On top of a robotic mower sits a hand dial for the cutting height. A cap has to close the round well in its middle, where the dial's screw is hidden.

Datum: the well's floor. The well is 9.5 mm deep and 46 mm across, opening to 46.4 mm at the top. A groove 47 mm across runs round it from the floor to 2 mm up, and closes to 46 mm over the next 0.6 mm. The screw head lies below the floor. The cap should end flush with the dial's top.

It must go in by hand, stay in when the dial is turned or the mower is carried, and come out again when prised for service. It lives in full sun and rain. We need 50,000 a year.

The cap should go in without a tool or a screw of its own, so it snaps. A full ring with a bead would be stiff; four separate tabs bend instead.

The cap is a disc 1.8 mm thick with tabs 1 mm thick and 6 mm wide, narrowing to about 5 mm at the foot. Each has a bead that stands 0.45 mm beyond the 46 mm bore. On the way in the tab bends by that much over 5.8 mm: 3 × 1 × 0.45 / (2 × 5.8²) = 2% strain, which ASA takes for a few removals.

Sloped faces on both sides of the bead let it enter and let go again. The disc's edge has a small bevel and its top is flush with the dial.

The gap round the disc is only about 0.4 mm, too narrow for a screwdriver. So the disc has a notch right through its edge, midway between two tabs, 5 mm wide and reaching 2 mm in. A 4 mm blade slants through it under the disc and lifts the cap, resting on the dial's edge. The notch lies in the line of draw.

The tabs' flanks lean by 3.5°, so that the two mould halves can shut against each other there. The tool then needs no side cores.

The model, in CadQuery:

```python
"""Dial cap, the way up that it sits in the dial. The well's floor is at z = 221.5, and z is the dial's axis."""

import cadquery as cq

WALL = 2.5  # mouldings
DRAFT = 1  # degrees
SHUT_DRAFT = 3.5  # where steel shuts on steel
DIAL_TOP = 231
DIAL_CAP_D = 46
DETENT_Z = 219
CAP_BEAD = 0.45
CAP_BEAD_H = 2
CAP_T, CAP_TABS, CAP_TAB_W, CAP_TAB_T = 1.8, 4, 6, 1  # a cap's bead sits on tabs that spring
CAP_NOTCH = (5, 2)  # lets a screwdriver in under the disc: width, reach


def cap_tabs(d, foot, top):
    """Where a cap's tabs stand. Their flanks lean, so that the mould's halves shut on them."""
    return (
        cq.Workplane("XY", origin=(0, 0, top - CAP_T))
        .workplane(invert=True)
        .polarArray(d / 2, 0, 360, CAP_TABS)
        .rect(8, CAP_TAB_W)
        .extrude(top - CAP_T - (foot - 1), taper=SHUT_DRAFT)
    )


def cap_form(d, foot, top):
    r, bead = d / 2 - 0.15, foot + CAP_BEAD_H
    full = (
        cq.Workplane("XZ")
        .polyline([
            (r - CAP_TAB_T, foot), (r - 0.1, foot), (d / 2 + CAP_BEAD, bead - 0.1), (r, bead + 0.6), (r - 0.1, top - 0.5), (r - 0.6, top),
            (0, top), (0, top - CAP_T), (r - CAP_TAB_T - 0.15, top - CAP_T),
        ])
        .close()
        .revolve(360, (0, 0, 0), (0, 1, 0))
    )
    gaps = (
        cq.Workplane("XY", origin=(0, 0, foot - 1))
        .rect(2 * d, 2 * d)
        .extrude(top - CAP_T - (foot - 1))
        .cut(cap_tabs(d, foot, top))
    )
    return full.cut(gaps)


cap = cap_form(DIAL_CAP_D, DETENT_Z + WALL, DIAL_TOP)

# the notch for prising, midway between two tabs
edge, (width, reach) = DIAL_CAP_D / 2 - 0.15, CAP_NOTCH
notch = (
    cq.Workplane("XY", origin=(edge + (2 - reach) / 2, 0, DIAL_TOP + 1))
    .workplane(invert=True)
    .placeSketch(cq.Sketch().rect(reach + 2, width).vertices().fillet(0.5))
    .extrude(CAP_T + 2, taper=DRAFT)
    .rotate((0, 0, 0), (0, 0, 1), 180 / CAP_TABS)
)

result = cap.cut(notch)
```
